Back wall of a benchtop chiller's cabinet, 1,500 a year. Millimetres: x from the middle, z up from the base's top, y forward from the outer face.
- Base: M4 screws from below at x 0, ±60, y 13.
- Side panels: inner faces 224.2 apart. M4 deck screws pass through them at y 11.3, z 492.5, and carry half of 32 kg in a lift. Deck underside: z 507.8.
- Shelf: M4 at x ±28, z 228.4.
- Mains inlet: x 68, z 173; body 19.6 wide, 27.1 high; M3 screws 20 above and below.
- Drain valve: M12 neck at x −61, z 31; 11 mm spout at x −28.6 ± 3.
- Service cover 182 × 254: M4 at x ±85, z 242, 361, 480.
- Tie mounts, 4.8 holes: (79, 41), (88, 123), (88, 191). M4 earth studs: (68, 128), (68, 93), (85, 428).
- Warm air leaves low down; fingers stay out.

The panel has to join base, shelf and deck, so it is a channel and not a flat lid. I fold it from 1.2 mm DC01 and powder-coat it. Flanges 22 deep at both sides and at the foot put the screws near their middle, and clinch nuts give M4 threads that thin sheet cannot hold.

The service window is 152 × 239. It leaves a strip of 36 mm on each side, which takes the cover's screws. In a lift the two strips carry 157 N. Across the 5.4 mm holes of the cover's nuts that is 157 / (2 × 30.7 × 1.2), only 2 MPa.

Air leaves through 52 slots, 4 wide and 30 long, too narrow for a finger.

The drain spout gets a slot 18 × 12, not a round hole. A taper-threaded elbow ends at a varying depth, and the slot takes that up. It also keeps the valve from turning when its handle is worked.

CAD program (FreeCAD, mm):

```python
"""Rear panel.

Places are worked out in the cabinet: z up from the bench, y back from the cabinet's middle, x to the right seen from the front.
The finished panel is moved so that its origin lies in the middle of its outer face, level with the base's top.
Its y still points back, so the brief's y 13 is -13 here.
"""

import FreeCAD as App
import Part
from FreeCAD import Vector
import math

T = 1.2  # panels, frames, deck and tank; inside bend radius one thickness
THICK = 2  # base, shelf and brackets
BEND = 2 * T
FLANGE = 22  # a flange that takes screws
CLEAR = {3: 3.4, 4: 4.8, 5: 5.5}
CLINCH = {3: (4.2, 6.3, 1.5), 4: (5.4, 7.9, 2), 5: (6.4, 8.7, 2), 6: (8.7, 11, 4)}  # clinch nuts: hole, body, height
WIDTH = 230
HEIGHT = 536
SKIRT_PLAY = 0.5  # for the side panels' paint and the folds' tolerance
BODY_X, BODY_Y = WIDTH / 2 - T - SKIRT_PLAY, 220
FOOT_H = 25
FLOOR = FOOT_H + THICK
CEILING = HEIGHT - T
MAGNET_H = 11.5
FRAME_X, FRAME_Y = BODY_X - T, BODY_Y - T - MAGNET_H
INNER_Y = FRAME_Y - T
SLOT_W, SLOT_L = 4, 30
REAR_VENT = (13, 98, 4, 35, 216)
SERVICE_WINDOW = (152, 239)
WINDOW_R = 5
COVER_Z = 388
SKIRT_SCREW_Y = 196
SKIRT_SCREW_Z = 519.5
HOSE_BORE = 10
TANK_H = 240
FOAM = 20
WELD_FLANGE, STOP_NUT_H = 1, 3.2  # a weld stud's flange, and the nut under it against which the rim is drawn
GASKET_GAP = WELD_FLANGE + STOP_NUT_H
TANK_TOP = CEILING - GASKET_GAP
TANK_Z = TANK_TOP - TANK_H
SHELF_Z = TANK_Z - T - FOAM
VALVE_X = -61
VALVE_Z = 58
VALVE_L = 42
VALVE_THREAD = 12
KNEE_THREAD_L = 11
KNEE_AXIS = 8.4
KNEE_ENGAGED, KNEE_FLOAT = 8, 3  # an R1/4 joint (ISO 7-1) comes tight at 8 +-1.3, and is then turned to face its way
FIN_Z = 40
TUBE_PITCH = 25
DRIER_X = 99
CAPILLARY_R = 20
CAPILLARY_TURNS = 11
CAPILLARY_PITCH = 3
CAPILLARY_X = 88
CAPILLARY_TIE_Z = (150, 218)
INLET_X = 68
INLET_Z = 200
INLET_CUT = (27.5, 20)
INLET_HOLES = 40
SADDLE_HOLE = 4.8
FOOT_GAUGE, FLANGE_GAUGE = 13, 14  # from a sheet's face to the screws in its foot and in its other flanges
REAR_SCREW_PITCH = 60
COVER_SCREW_X, COVER_SCREW_PITCH = 85, 119
SHELF_SCREW_X = 28
STUD_HOLE = 4
UP, RIGHT, BACK = Vector(0, 0, 1), Vector(1, 0, 0), Vector(0, 1, 0)
SIDES = (1, -1)

REAR_PANEL_AT = Vector(0, FRAME_Y, FLOOR)
KNEE_TIP_X = VALVE_X + VALVE_L / 2 + KNEE_THREAD_L - KNEE_ENGAGED + KNEE_AXIS
REAR_PANEL_SCREWS = [(k * REAR_SCREW_PITCH, FRAME_Y - FOOT_GAUGE, FLOOR) for k in (-1, 0, 1)]
DECK_SCREWS = [(s * FRAME_X, SKIRT_SCREW_Y, SKIRT_SCREW_Z) for s in SIDES]
COVER_SCREWS = [(s * COVER_SCREW_X, FRAME_Y, COVER_Z + k * COVER_SCREW_PITCH) for s in SIDES for k in (-1, 0, 1)]
SHELF_SCREWS = [(s * SHELF_SCREW_X, FRAME_Y, SHELF_Z - FLANGE_GAUGE) for s in SIDES]
INLET_SCREWS = [(INLET_X, FRAME_Y, INLET_Z + s * INLET_HOLES / 2) for s in SIDES]
EARTHS = [(INLET_X, INNER_Y, INLET_Z - 45), (INLET_X, INNER_Y, INLET_Z - 80), (85, INNER_Y, 455)]
DAMPER_Z = FIN_Z + TUBE_PITCH / 2 + (CAPILLARY_TURNS - 0.5) * CAPILLARY_PITCH / 2
SADDLES = [(DRIER_X - CAPILLARY_R, INNER_Y, DAMPER_Z)] + [(CAPILLARY_X, INNER_Y, z) for z in CAPILLARY_TIE_Z]


def outline(points):
    """A polygon with square corners; a fourth number rounds that corner."""
    corners = [Vector(*p[:3]) for p in points]
    arcs, ends = [], []
    for i, p in enumerate(points):
        corner = corners[i]
        radius = p[3] if len(p) == 4 else 0
        a = (corners[i - 1] - corner).normalize() * radius
        b = (corners[(i + 1) % len(corners)] - corner).normalize() * radius
        arcs.append(Part.Arc(corner + a, corner + (a + b) * (1 - math.sqrt(0.5)), corner + b).toShape() if radius else None)
        ends.append((corner + a, corner + b))
    edges = []
    for i, arc in enumerate(arcs):
        if arc:
            edges.append(arc)
        edges.append(Part.LineSegment(ends[i][1], ends[(i + 1) % len(ends)][0]).toShape())
    return Part.Face(Part.Wire(edges))


def centred(w, h, radius, x, z):
    """A rounded window through the back."""
    y = INNER_Y - T
    corners = ((-1, -1), (1, -1), (1, 1), (-1, 1))
    return outline([(x + i * w / 2, y, z + k * h / 2, radius) for i, k in corners]).extrude(BACK * 3 * T)


def slot(x, z, dx, dz, width):
    """A slot through the back; its end centres lie dx, dz to either side of x, z."""
    a, b = Vector(x - dx, INNER_Y - T, z - dz), Vector(x + dx, INNER_Y - T, z + dz)
    along = (b - a).normalize() * (width / 2)
    across = Vector(-along.z, 0, along.x)
    wire = Part.Wire([
        Part.LineSegment(a + across, b + across).toShape(),
        Part.Arc(b + across, b + along, b - across).toShape(),
        Part.LineSegment(b - across, a - across).toShape(),
        Part.Arc(a - across, a - along, a + across).toShape(),
    ])
    return Part.Face(wire).extrude(BACK * 3 * T)


def holes(spots, d, axis=BACK, reach=4):
    """Holes at places of the cabinet, along an axis."""
    return [Part.makeCylinder(d / 2, 2 * reach, Vector(*p) - axis * reach, axis) for p in spots]


def vent(columns, width, rows, pitch, top):
    return [slot(-width / 2 + i * width / (columns - 1), top - SLOT_L / 2 - k * pitch, 0, (SLOT_L - SLOT_W) / 2, SLOT_W)
            for i in range(columns) for k in range(rows)]


# back and side flanges
edge_y = FRAME_Y - FLANGE
z = FLOOR + BEND
back = outline([
    (FRAME_X, edge_y, z), (FRAME_X, FRAME_Y, z, BEND), (-FRAME_X, FRAME_Y, z, BEND), (-FRAME_X, edge_y, z),
    (T - FRAME_X, edge_y, z), (T - FRAME_X, INNER_Y, z, T), (FRAME_X - T, INNER_Y, z, T), (FRAME_X - T, edge_y, z),
]).extrude(UP * (CEILING - z))

# foot
x = 6 - FRAME_X
foot = outline([
    (x, edge_y, FLOOR), (x, FRAME_Y, FLOOR, BEND), (x, FRAME_Y, FLOOR + 10),
    (x, INNER_Y, FLOOR + 10), (x, INNER_Y, FLOOR + T, T), (x, edge_y, FLOOR + T),
]).extrude(RIGHT * (-2 * x))
panel = back.fuse(foot).removeSplitter()

openings = vent(*REAR_VENT)
openings.append(centred(*SERVICE_WINDOW, WINDOW_R, 0, COVER_Z))
openings.append(centred(*INLET_CUT[::-1], 1, INLET_X, INLET_Z))
openings += holes(SHELF_SCREWS, CLEAR[4])
openings += holes(DECK_SCREWS, CLINCH[4][0], RIGHT)
openings += holes(COVER_SCREWS, CLINCH[4][0])
openings += holes(REAR_PANEL_SCREWS, CLINCH[4][0], UP)
openings += holes(INLET_SCREWS, CLINCH[3][0])
openings += holes([(VALVE_X, FRAME_Y, VALVE_Z)], VALVE_THREAD + 0.5)
openings.append(slot(KNEE_TIP_X, VALVE_Z, KNEE_FLOAT, 0, HOSE_BORE + 2))  # takes the spout however deep it is screwed in, and keeps the valve from turning
openings += holes(SADDLES, SADDLE_HOLE)
openings += holes(EARTHS, STUD_HOLE)
panel = panel.cut(openings).removeSplitter()

result = panel.translated(REAR_PANEL_AT * -1)
Part.show(result)
```
